The sloping lid of a cart's equipment bay is 1.5 mm stainless sheet, 630 mm wide, and hangs on two friction hinges that hold it open with 5 N m each. This part lies under the sheet and keeps the hinges' screws from tearing or denting it. Each hinge is 55 mm long, centred 255 mm to either side of the lid's middle, and has two M4 countersunk screws, 10 mm long, which lie 14.5 mm from the hinge axis and 15 mm to either side of the hinge's centre. The screws pass 4 mm of hinge leaf and the sheet. Under the lid there is room from 3 to 25 mm from the hinge axis. The lid is opened for service, indoors; 60 of these are needed a year.

A 10 mm screw that passes 4 mm of leaf and 1.5 mm of sheet has 4.5 mm left, so a 4 mm strip uses nearly all of it as thread. The strip is laser cut from 304 stainless, the same metal as the lid, so the two don't corrode each other, and then tapped. It stays flat.

One strip serves both hinges. It is 565 mm long, from the outer end of one hinge to the outer end of the other, so it also stiffens the lid's edge between them and gives all four screws a thread without loose nuts in a narrow space.

The width of 20 mm, centred on the screws, covers 4.5 to 24.5 mm from the hinge axis and just fits the room. It spreads the hinges' 5 N m over the thin sheet. The four M4 holes lie 240 and 270 mm to each side of the middle, and the corners have a 3 mm radius.

CAD program (FreeCAD, mm):

```python
"""Hinge strip."""

import FreeCAD as App
import Part
from FreeCAD import Vector

HINGE_L = 55
HINGE_Y = 255
HINGE_HOLES = [(14.5, -15), (14.5, 15)]
BACKING_W, BACKING_T, BACKING_L = 20, 4, 2 * HINGE_Y + HINGE_L  # spreads the hinges' load under the hood
HINGE_SCREWS = [(s, side * HINGE_Y + y) for side in (-1, 1) for s, y in HINGE_HOLES]

strip = Part.makeBox(BACKING_W, BACKING_L, BACKING_T,
                     Vector(HINGE_HOLES[0][0] - BACKING_W / 2, -BACKING_L / 2, 0))
corners = [e for e in strip.Edges if e.BoundBox.ZLength > BACKING_T / 2]
strip = strip.makeFillet(3, corners)

screws = [Part.makeCylinder(4 / 2, BACKING_T + 2, Vector(x, y, -1)) for x, y in HINGE_SCREWS]  # M4
strip = strip.cut(screws)

result = strip
Part.show(result)
```
